Top of a cherry pitter, 60,000 a year: it stores cherries (18 to 28 mm, stones 8 to 12 mm), feeds them singly under a punch, and sends pitted ones forward to a bowl.

Datum: counter z = 0, front face x = 0, centreline y = 0.
- **Box below:** rim z = 130; inside x 1 to 150, y ±49.5; rear bowed 4 mm, inner corners 9 and 24 mm. Front notch: radius 21.9 about z = 122.5; just below it the wall's outside is at x -0.5.
- **Punch:** axis through x 12.5, z 173, top leaning 30° forward. Its 7.5 mm tip ends 74 mm down the axis and lifts fruit to 6 mm down it.
- **Punch guide, from above:** x 0.3 to 50, 36 mm wide at z 158, 50.5 at z 173. Clips at y ±22, x 6.5 to 33.5, hook outward at z 150.
- **Rubber wiper:** 22 × 2 mm, slid in along y, square to the axis, top face 67.3 mm down it; its flaps fold downward.

Load: 60 N on the fruit; up to 200 N along the axis on the guide's seat. Juice, washing.

One ABS injection moulding does it all: hopper, seat and chute open upward, the skirt downward.

The hopper's floor falls 15° from both sides to a groove, which falls 10° and narrows from 40 to 32 mm, to lead cherries to the seat in single file, though the smallest may still stagger. The seat is a 48° cone about the punch's axis (24° a side), 30 mm at its mouth. Its 13.5 mm hole passes a 12 mm stone, while an 18 mm cherry rests on the cone above it.

A crest 22 mm ahead of the hole keeps the queue out of the chute. A 28 mm cherry at the top of its lift has its centre 23.5 mm ahead, so it falls just beyond the crest, into a 31 mm wide chute falling 25°.

One side blade forms the wiper's 22.4 × 2.3 mm slot. The hole below it flares 32°, more than the axis leans, so it draws straight down. Ribs inside the shoulders catch the guide's clips, and a lip enters the box with 0.35 mm of play.

The model, in CadQuery:

```python
"""Housing."""

import cadquery as cq
from math import cos, radians, sin, sqrt, tan

DRAFT, WALL = 0.6, 2
SLOPE = tan(radians(DRAFT))
LENGTH, WIDTH, BOW, FRONT_R, REAR_R = 151, 101, 4, 10, 25
RIM = 130
DECK = 173
TOP = 200
RIM_OUT = 1
NOTCH_R = 21.5
NOTCH_Z = 122.5
SKIRT, BAND_OUT, BAND_H, LIP_IN, LIP_H = 2.5, 1.3, 6, 1.35, 5.5
HOPPER_X, HOPPER_R, HOPPER_IN, MOUTH_W = 36.5, 12, 3.1, 59
LIP_NICKS = [(x, side * y, RIM - LIP_H) for x, y in ((2, 31), (26, 48.5), (115, 48.5)) for side in (-1, 1)]
CHANNEL_W, CHUTE_X, CHUTE_FALL, CHUTE_TOP, CHUTE_END = 31, -28, 25, 152.5, 122
HOOK_W, HOOK_T, HOOK_X, HOOK_Z, HOOK_ROOT, HOOK_TOP = 9, 2, -0.5, 97, 101.6, 115
UNDER = 90  # a level below all of the housing
VALLEY_Z, VALLEY_SIDE = 159.5, 15  # the hopper's floor falls from both sides to the groove
CREST_X, GROOVE_X, GROOVE_Z, GROOVE_FALL, GROOVE_W = 26, 46, 122, 10, (32, 40)  # the groove's floor; its width at seat and rear wall
AXIS_X = 12.5
LEAN = 30
SEAT_S, SEAT_CONE, SEAT_D, SEAT_HOLE, FLAP_HOLE = -67, 24, 30, 13.5, 16.5
WIPER_SLOT, HOLDER_R = 2.3, 12.5
WIPER_S = SEAT_S - WIPER_SLOT
WIPER_W = 22
BRIDGE_TOP_W = 50.5
BRIDGE_FOOT_W = 36
BRIDGE_Z = 158
GATE_X = 50
CLIP_X = 20
CLIP_W = 27
CLIP_Y = 22
CLIP_Z = 150
PLAY = 0.2


def across_axis(s, up=0):
    """The workplane across the punch's leaning axis, s along it from the deck, then raised by up."""
    lean = radians(LEAN)
    origin = (AXIS_X - s * sin(lean), 0, DECK + s * cos(lean) + up)
    return cq.Workplane(cq.Plane(origin, (cos(lean), 0, sin(lean)), (-sin(lean), 0, cos(lean))))


def outline(z, out, front, front_r):
    """The body's rounded plan at height z, standing `out` beyond its nominal size."""
    y, front_y, rear_y = WIDTH / 2 + out, WIDTH / 2 - front_r, WIDTH / 2 - REAR_R
    bow_r = ((WIDTH / 2) ** 2 + BOW**2) / (2 * BOW)
    bow_x = LENGTH - bow_r
    run = sqrt((bow_r - REAR_R) ** 2 - rear_y**2)
    reach = (bow_r + out) / (bow_r - REAR_R)
    corner_x, corner_y = bow_x + run * reach, rear_y * reach  # where the rear corners meet the bow
    return (
        cq.Workplane("XY", origin=(0, 0, z))
        .moveTo(front + front_r, -y)
        .lineTo(bow_x + run, -y)
        .tangentArcPoint((corner_x, -corner_y), relative=False)
        .threePointArc((LENGTH + out, 0), (corner_x, corner_y))
        .tangentArcPoint((bow_x + run, y), relative=False)
        .lineTo(front + front_r, y)
        .tangentArcPoint((front - out, front_y), relative=False)
        .lineTo(front - out, -front_y)
        .tangentArcPoint((front + front_r, -y), relative=False)
        .close()
    )


def block(out, z0, z1, draft=DRAFT, front=0, front_r=FRONT_R):
    """The body's outline from z0 to z1, standing `out` beyond the skirt at the rim. A negative draft widens upward."""
    slope = tan(radians(draft))
    foot = outline(z0, out + (RIM - z0) * slope, front, front_r)
    if draft > 0:
        return foot.extrude(z1 - z0, taper=draft)
    head = outline(z1, out + (RIM - z1) * slope, front, front_r)
    return cq.Workplane(obj=cq.Solid.makeLoft([foot.val(), head.val()]))


def pillar(x, y, length, width, z0, z1, draft=DRAFT):
    """A rectangle about (x, y) at z0, drafted toward z1. A negative draft widens it."""
    shrink = 2 * abs(z1 - z0) * tan(radians(draft))
    return (
        cq.Workplane("XY", origin=(x, y, z0))
        .rect(length, width)
        .workplane(offset=z1 - z0)
        .rect(length - shrink, width - shrink)
        .loft()
    )


def notch():
    """The U below the rim: the housing's tab."""
    r, z = NOTCH_R, NOTCH_Z
    return (
        cq.Workplane(cq.Plane((RIM * SLOPE, 0, 0), (0, 1, 0), (1, 0, SLOPE)))
        .moveTo(-r, z)
        .threePointArc((0, z - r), (r, z))
        .lineTo(r + 0.3, RIM - 3)
        .lineTo(r + 3.3, RIM)
        .lineTo(-r - 3.3, RIM)
        .lineTo(-r - 0.3, RIM - 3)
        .close()
        .extrude(SKIRT + 1)
        .edges(cq.selectors.BoxSelector((-10, -WIDTH, RIM - 4), (10, WIDTH, RIM - 2)))
        .fillet(5)
    )


def trough(stations, grow=0, draft=DRAFT):
    """A U channel through stations (x, height of its floor, width)."""
    sections = []
    for x, floor, width in stations:
        r, z = width / 2 + grow, floor + width / 2 / cos(radians(CHUTE_FALL))
        top = r + 50 * tan(radians(draft))
        section = (
            cq.Workplane("YZ", origin=(x, 0, 0))
            .moveTo(-r, z)
            .ellipseArc(r, r / cos(radians(CHUTE_FALL)), 180, 360)
            .lineTo(top, z + 50)
            .lineTo(-top, z + 50)
            .close()
        )
        sections.append(section.val())
    return cq.Workplane(obj=cq.Solid.makeLoft(sections, True))


def on_chute(x):
    return x, RIM + x * tan(radians(CHUTE_FALL)) - CHANNEL_W / 2 / cos(radians(CHUTE_FALL)), CHANNEL_W


def wedge(grow=0):
    """The bridge's outline, seen from the front."""
    half = [(BRIDGE_FOOT_W / 2, BRIDGE_Z), (BRIDGE_TOP_W / 2, DECK), (MOUTH_W / 2, TOP), (MOUTH_W / 2, TOP + 5)]
    sketch = cq.Workplane("YZ", origin=(-5, 0, 0)).polyline(half + [(-y, z) for y, z in reversed(half)]).close()
    return sketch.offset2D(grow) if grow else sketch


def seat_room(grow=0):
    """A cone about the punch, which centres large and small cherries against the push of the queue.
    Its mouth and the rear of its hole run out upright, so that it draws."""
    cone = tan(radians(SEAT_CONE))
    depth = (SEAT_D - SEAT_HOLE) / 2 / cone
    bowl = [(-1, 0, SEAT_HOLE / 2 - cone), (depth, 0, SEAT_D / 2), (depth, 15, SEAT_D / 2 + 0.2)]  # along the axis, upward, radius
    rear = [(-0.5, 0, SEAT_HOLE / 2 - 0.3), (-0.5, 20, SEAT_HOLE / 2 + 1)]
    bowl, rear = [
        cq.Solid.makeLoft([across_axis(SEAT_S + s, up).circle(r + grow).val() for s, up, r in circles], True)
        for circles in (bowl, rear)
    ]
    return cq.Workplane(obj=bowl).union(cq.Workplane(obj=rear))


def fruit_room(grow=0):
    """All that the cherries pass through: hopper, groove, seat, chute, and the bridge's place above them."""
    groove_end = GROOVE_Z + (LENGTH + WALL - GROOVE_X) * tan(radians(GROOVE_FALL))
    stations = [on_chute(CHUTE_X - 1), on_chute(CREST_X), (GROOVE_X, GROOVE_Z, GROOVE_W[0]), (LENGTH + WALL, groove_end, GROOVE_W[1])]
    walls = block(grow - HOPPER_IN, UNDER, TOP + 5, -DRAFT, HOPPER_X, HOPPER_R)
    # the channel ends at the hopper's rear wall
    channel = cq.Workplane("XY").box(2 * GATE_X, WIDTH / 2, 4 * TOP).union(walls).intersect(trough(stations, grow))
    z, rise = VALLEY_Z - grow, WIDTH * tan(radians(VALLEY_SIDE))
    room = (
        cq.Workplane("YZ")
        .polyline([(0, z), (WIDTH, z + rise), (WIDTH, 2 * TOP), (-WIDTH, 2 * TOP), (-WIDTH, z + rise)])
        .close()
        .extrude(2 * LENGTH)
        .intersect(walls)
        .union(channel)
    )
    if not grow:  # the groove's edges are rounded on the fruit's side
        room = (
            room.edges()
            .filter(lambda edge: edge.Length() > WIDTH / 2 and VALLEY_Z < edge.Center().z < DECK - 5)
            .fillet(2)
        )
    return room.union(seat_room(grow)).union(wedge(grow).extrude(GATE_X + 5 + PLAY + grow))


def skirt_room(grow=0):
    """The room inside the housing's skirt."""
    return block(grow - SKIRT, UNDER, DECK - WALL + grow).union(
        block(grow - SKIRT, UNDER, TOP - 5, DRAFT, HOPPER_X, HOPPER_R)
    )


def wiper_slot(length):
    """The slot under the seat, from just beyond the holder toward -y."""
    return (
        across_axis(WIPER_S)
        .center(0, HOLDER_R + 1 - length / 2)
        .rect(WIPER_W + 2 * PLAY, length)
        .extrude(WIPER_SLOT)
    )


def flap_hole():
    """The hole under the wiper that its flaps fold into. It flares by more than the lean, so that it draws straight."""
    flare = tan(radians(LEAN + 2))
    return (
        across_axis(WIPER_S + 1)
        .circle(FLAP_HOLE / 2 - flare)
        .workplane(offset=-6)
        .circle(FLAP_HOLE / 2 + 5 * flare)
        .loft()
    )


def clip_windows():
    """The guide's two clips pass down through the wedge's flanks here; juice runs the same way into the container."""
    width = CLIP_Y + PLAY - BRIDGE_FOOT_W / 2
    y = CLIP_Y + PLAY - width / 2
    left, right = [pillar(CLIP_X, side * y, CLIP_W + PLAY, width, DECK - 5, CLIP_Z, -DRAFT) for side in (-1, 1)]
    return left.union(right)


fall = (CHUTE_TOP - CHUTE_END) / -CHUTE_X
side_view = (
    cq.Workplane("XZ")
    .polyline([(CHUTE_X, UNDER), (2, UNDER), (2, CHUTE_TOP + 2 * fall), (CHUTE_X, CHUTE_END)])
    .close()
    .extrude(CHANNEL_W, both=True)
    .edges("|Y and <X")
    .edges(">Z")
    .fillet(4)
)
chute = trough([on_chute(CHUTE_X - 1), on_chute(1)], WALL, -DRAFT).intersect(side_view)

# The hook reaches over the container's wall below the notch
hook = (
    pillar(HOOK_X - HOOK_T / 2, 0, HOOK_T, HOOK_W, HOOK_TOP, HOOK_Z)
    .faces("<Z")
    .edges("|X")
    .fillet(HOOK_W / 2 - 0.5)
    .union(pillar(0, 0, 2 * RIM_OUT + 1, HOOK_W - 0.5, HOOK_TOP, HOOK_ROOT))
)

# Boss under the seat for the wiper
holder_x = AXIS_X - (WIPER_S + WIPER_SLOT / 2) * sin(radians(LEAN))
holder = (
    cq.Workplane("XY", origin=(holder_x, 0, RIM + 1))
    .circle(HOLDER_R)
    .workplane(offset=-30)
    .circle(HOLDER_R - 30 * SLOPE)
    .loft()
    .intersect(across_axis(WIPER_S - WALL).rect(LENGTH, LENGTH).extrude(TOP))
)

# Band, flush at the front; shoulders; hopper
behind_front = (
    cq.Workplane(cq.Plane((0, 0, RIM), (0, 1, 0), (1, 0, -SLOPE)))
    .rect(2 * WIDTH, 2 * WIDTH)
    .extrude(2 * LENGTH)
)
housing = (
    block(BAND_OUT, RIM, RIM + BAND_H)
    .intersect(behind_front)
    .union(block(0, RIM, DECK).faces(">Z").edges().fillet(0.8))
    .union(block(0, RIM, TOP, DRAFT, HOPPER_X, HOPPER_R))
)

# Lip inside the container's rim, and the tab that closes its notch
housing = (
    housing.union(block(-LIP_IN, RIM - LIP_H, RIM, -DRAFT))
    .union(notch())
    .cut(skirt_room())
    .cut(cq.Workplane("XY").pushPoints(LIP_NICKS).cylinder(2, 2))  # nicks in the lip's edge
)

# Floor, groove, seat and chute
housing = housing.union(fruit_room(WALL).intersect(skirt_room(0.5))).union(chute).union(hook).union(holder)
for side in (-1, 1):  # ribs in the shoulders, under which the guide's clips catch
    housing = housing.union(
        pillar(CLIP_X, side * (CLIP_Y + WALL / 2), CLIP_W + WALL, WALL, CLIP_Z, DECK - 5, -DRAFT)
    )
housing = housing.cut(fruit_room()).cut(wiper_slot(2 * HOLDER_R + 2)).cut(flap_hole()).cut(clip_windows())

# Ears beside the mouth, and the hopper's rim
housing = (
    housing.edges("|X")
    .edges(cq.selectors.BoxSelector((0, -MOUTH_W / 2 - 1, TOP - 0.1), (LENGTH, MOUTH_W / 2 + 1, TOP + 0.1)))
    .fillet(6)
)
housing = housing.faces(">Z").edges().filter(lambda edge: edge.Length() > 2 * WALL).fillet(0.5)

result = housing
```
